When a robot vacuum stops, dirt must not fall back out of its bin through the air inlet. A flap inside the bin prevents this.

- Inlet: a window 72 mm wide and 16.2 mm high, measured along the wall. Datum is the middle of its upper edge, on the wall's inner face.
- The wall leans 10 degrees from upright, with its inner face looking slightly upward. Above the window it is plain for 20 mm.
- The fan gives at most 1,800 Pa. The flap should open 45 degrees on a small part of that, and close by itself.
- Dust, hair and grit pass it; the bin may be rinsed.
- 100,000 needed a year.

A hinged plate would need pins that collect hair. A film that bends is hinge and flap in one, so this is a piece of PET 0.1 mm thick, die-cut, which needs no mould and does not mind water.

It measures 77 x 25.5 mm with 2 mm corners. The top 7 mm is a hem for glue above the window. The free 18.5 mm laps the opening by 2.5 mm at each side and 2.3 mm below. Since the wall leans, the film's own weight lays it on the edge.

Thickness decides how it opens. With E = 4,000 MPa the film's stiffness is 4,000 x 0.1³ / 12 = 0.33 N mm² per mm of width. Bending its end to 45 degrees takes 6 x 0.33 x 0.785 / 18.5³, about 250 Pa. Film of 0.2 mm would need eight times as much, more than the fan gives.

The part in OpenSCAD (millimetres):

```openscad
// Inlet flap. Film that hangs over the inlet; its top hem is glued, and the air lifts the rest.

$fn = 96;

INLET = [36, 30, 46];
FLAP_T = 0.1;
FLAP_LAP = 2.5;
FLAP_HEM = 7;

FLAP = [2 * (INLET[0] + FLAP_LAP), INLET[2] - INLET[1] + FLAP_LAP + FLAP_HEM];

module oblong(x0, x1, y0, y1, r = 0) {
    offset(r = r)
        translate([x0 + r, y0 + r])
            square([x1 - x0 - 2 * r, y1 - y0 - 2 * r]);
}

linear_extrude(height = FLAP_T)
    oblong(-FLAP[0] / 2, FLAP[0] / 2, FLAP_HEM - FLAP[1], FLAP_HEM, 2);
```
